Please design the dark panel in the roof of our mini quadcopter. It frames two keys and a light bar, and it carries the key pad.

Datum: midway between the rotors, x across, y aft, z up from the floor. The roof surface is z = 49 - (y + 79)²/2000 - x²/144. The panel lies in a pocket 1.05 mm deep, from x -8.8 to 8.8 and y -28.4 to 25.3, with 3.1 mm corners. The pocket floor is 0.7 mm thick, with 1.6 mm holes at x ±4.5, y -24.5 and 23.4. It is open below from y -22 to -1 and from y 2.5 to 21.7, 14.8 mm wide.

The key pad is 1.05 mm thick with its top at z 42.35, and has 1.6 mm holes at x ±3, y 6. Its 4.2 mm keys at x ±4.6, y 18.8 stand 0.7 mm above the roof and travel 0.25 mm. The light bar is 3.1 x 1.05 mm at x 0, y 19.8.

We need 200,000 a year.

The panel has to finish flush in a crowned pocket and hold two things without loose fasteners. I mould it in ABS, which takes a clean surface and forms well under a hot tip.

It is a 1.05 mm skin that follows the roof, 17.4 x 53.5 mm, so there is 0.1 mm of gap all round. Four 1.4 mm studs pass through the pocket floor, and two more on short posts pass through the key pad. After fitting, their ends are heat-staked into heads 2.6 mm wide, which can't pull back through the 1.6 mm holes. That replaces six screws.

The posts reach down about 2 mm from the panel's underside to the key pad's top, so they set its height.

The key holes leave about 0.14 mm round each key. A collar 0.45 mm high surrounds each hole. The key stands 0.25 mm above it, equal to its travel, so a thumb that presses harder ends up on the collar and spares the switch.

The part in FreeCAD (millimetres):

```python
"""Roof panel, drawn after staking. For the mould set staked to False: its six studs are then straight and long enough to form the heads."""

import math
import FreeCAD as App
import Part
from FreeCAD import Vector

WALL, ABS_WALL = 0.7, 1.05  # of the polypropylene airframe, and of the small ABS mouldings
DRAFT = 1
ROOF_APEX_Y, ROOF_APEX_Z, ROOF_R, CROWN_R = -79, 49, 1000, 72
PANEL_W, PANEL_FRONT_Y, PANEL_REAR_Y, PANEL_CORNER = 17.4, -28.3, 25.2, 3
PANEL_PEGS = [(x, y) for x in (4.5, -4.5) for y in (-24.5, 23.4)]
STUD_D = 1.4
STUD_HEAD_D = 2.6
STUD_HEAD_H = 0.6
KEY_X = 4.6
KEY_Y = 18.8
KEY_D = 4.2
KEY_TOP_Z = 44.8
COLLAR_D, COLLAR_H = 5.8, 0.45
LIGHT_BAR_Y, LIGHT_BAR = 19.8, (3.1, 1.05)
KEY_PAD_Z = 41.3
KEY_ROOT_Y = 6


def lean(height, angle=DRAFT):
    return height * math.tan(math.radians(angle))


def roof_z(x, y):
    return ROOF_APEX_Z - (y - ROOF_APEX_Y) ** 2 / (2 * ROOF_R) - x ** 2 / (2 * CROWN_R)


def turned(points):
    """A polygon of (radius, z), turned about z."""
    corners = [Vector(r, 0, z) for r, z in points]
    profile = Part.Face(Part.makePolygon(corners + corners[:1]))
    return profile.revolve(Vector(0, 0, 0), Vector(0, 0, 1), 360)


def post(d, z_root, z_tip, draft=DRAFT):
    """A round boss, peg or cored hole that narrows from its root to its tip."""
    tip = d / 2 - lean(abs(z_tip - z_root), draft)
    return turned([(0, z_root), (d / 2, z_root), (tip, z_tip), (0, z_tip)])


def peg(d, z_root, z_tip):
    """A short round peg that hangs down, with a lead-in."""
    return turned([(0, z_root), (d / 2, z_root), (d / 2, z_tip + 0.3), (d / 2 - 0.3, z_tip), (0, z_tip)])


def under_roof(drop):
    """All that lies under the crowned roof, lowered by drop."""
    half = 18
    top, edge = (roof_z(x, ROOF_APEX_Y) - drop for x in (0, half))
    left, right = Vector(-half, ROOF_APEX_Y, edge), Vector(half, ROOF_APEX_Y, edge)
    crown = Part.BezierCurve()
    crown.setPoles([left, Vector(0, ROOF_APEX_Y, 2 * top - edge), right])
    sides = Part.makePolygon([right, Vector(half, ROOF_APEX_Y, 20), Vector(-half, ROOF_APEX_Y, 20), left])
    profile = Part.Face(Part.Wire([crown.toShape()] + sides.Edges))
    return profile.revolve(Vector(0, ROOF_APEX_Y, ROOF_APEX_Z - ROOF_R), Vector(-1, 0, 0), 8.5)


def panel_layer(drop_top, drop_under):
    """A layer that follows the roof, within the panel's outline."""
    block = Part.makeBox(PANEL_W, PANEL_REAR_Y - PANEL_FRONT_Y, 22, Vector(-PANEL_W / 2, PANEL_FRONT_Y, 30))
    block = block.makeFillet(PANEL_CORNER, [e for e in block.Edges if e.BoundBox.ZLength > 21])
    return block.common(under_roof(drop_top)).cut(under_roof(drop_under))


def rib(length, width, z_root, z_tip, draft=0.6):
    """A drafted rib about the z axis; length and width hold at its root."""
    sections = []
    for z in (z_root, z_tip):
        less = lean(abs(z - z_root), draft)
        x, y = length / 2 - less, width / 2 - less
        sections.append(Part.makePolygon([Vector(-x, -y, z), Vector(x, -y, z), Vector(x, y, z), Vector(-x, y, z), Vector(-x, -y, z)]))
    return Part.makeLoft(sections, True, True)


def on_roof(x, y, z):
    """A place at height z, and the direction that leans as the roof does."""
    return Vector(x, y, z), Vector(x / CROWN_R, (y - ROOF_APEX_Y) / ROOF_R, 1)


KEYS = [(KEY_X, KEY_Y), (-KEY_X, KEY_Y)]
KEY_PEGS = [(3, KEY_ROOT_Y), (-3, KEY_ROOT_Y)]
staked = True

upset = STUD_HEAD_H * (STUD_HEAD_D / STUD_D) ** 2
panel = panel_layer(0, ABS_WALL)
panel = panel.fuse([
    Part.makeCone(COLLAR_D / 2 + 0.1, KEY_D / 2 + 0.35, COLLAR_H + 0.2, *on_roof(x, y, roof_z(x, y) - 0.2))
    for x, y in KEYS
])

key_hole = post(KEY_D + 0.35, KEY_TOP_Z + 1, KEY_PAD_Z + 1)
panel = panel.cut([key_hole.translated(Vector(x, y, 0)) for x, y in KEYS])
light_slot = rib(LIGHT_BAR[0] + 0.25, LIGHT_BAR[1] + 0.25, KEY_TOP_Z + 1, KEY_PAD_Z + 1)
panel = panel.cut(light_slot.translated(Vector(0, LIGHT_BAR_Y, 0)))

key_post = post(STUD_D + 0.8, roof_z(0, KEY_ROOT_Y) - 0.6, KEY_PAD_Z + ABS_WALL)
panel = panel.fuse([key_post.translated(Vector(x, y, 0)) for x, y in KEY_PEGS])  # carry the key pad

seats = [(Vector(x, y, KEY_PAD_Z), Vector(0, 0, 1)) for x, y in KEY_PEGS]
seats += [on_roof(x, y, roof_z(x, y) - ABS_WALL - WALL) for x, y in PANEL_PEGS]
stud = post(STUD_D, ABS_WALL + 0.1, -STUD_HEAD_H / 2, 0) if staked else peg(STUD_D, ABS_WALL + 0.1, -upset)
panel = panel.fuse([stud.translated(place) for place, up in seats])
if staked:
    panel = panel.fuse([Part.makeCylinder(STUD_HEAD_D / 2, STUD_HEAD_H, place, up * -1) for place, up in seats])

result = panel.removeSplitter()
Part.show(result)
```
